A motor shaft in a robot's wrist runs in a thin ball bearing, 30 × 42 × 7 mm, whose outer ring is bonded in an aluminium can against a shoulder. The reducer pushes the shaft either way with up to about 250 N, and the bond alone must not carry that. Design what holds the outer ring from its open side, flush with the can's face. Three M3 threads lie in that face on a 48 mm circle, 120° apart. The outer ring's bore is 36 mm, and the turning shaft beside it is 34 mm thick. The motor's windings begin 3 mm from the face and leave a bore of 53.6 mm; its magnets turn inside that bore, 6 mm from the face. Three are fitted in each robot, 600 a year.

Only 3 mm lie between the bearing and the windings, so the keeper is a flat ring 1.5 mm thick, half of that room. It is laser-cut from stainless 304 and tumbled. The steel needs no coating that could flake into the motor, and it hardly disturbs the field of the magnets beside it.

Its bore is 38 mm. It covers 2 mm of the outer ring's face, stays 1 mm clear of the inner ring and 2 mm clear of the shaft. The outside is 56 mm, which leaves 2.3 mm of metal beyond the Ø3.4 mm screw holes.

Three screws share the 250 N at 83 N each, which is little for an M3. They are M3 × 8 with button heads 1.65 mm high, which stand 3.15 mm off the can's face, 0.15 mm past the start of the windings. They still clear, since at that height they reach out only to a 51 mm circle, inside the windings' bore, and the magnets stay 2.85 mm away. Cap screws must not replace them: their heads would stand 4.5 mm off the face, reach out to 53.5 mm and all but touch the windings. The thrust now meets metal in both directions: the can's shoulder one way and this ring the other.

The model, in OpenSCAD:

```openscad
// Small bearing keeper.

$fn = 96;

KEEPER_ANGLE = 90;
CLEAR = 3.4;        // M3 clearance hole
bearing = 42;
brake_pcd = 48;
keeper = [56, 1.5]; // diameter, thickness

module keeper_screws() {
    for (k = [0:2])
        rotate(KEEPER_ANGLE + k * 360 / 3)
            translate([brake_pcd / 2, 0])
                children();
}

linear_extrude(height = keeper[1])
    difference() {
        circle(d = keeper[0]);
        circle(r = bearing / 2 - 2);
        keeper_screws()
            circle(d = CLEAR);
    }
```
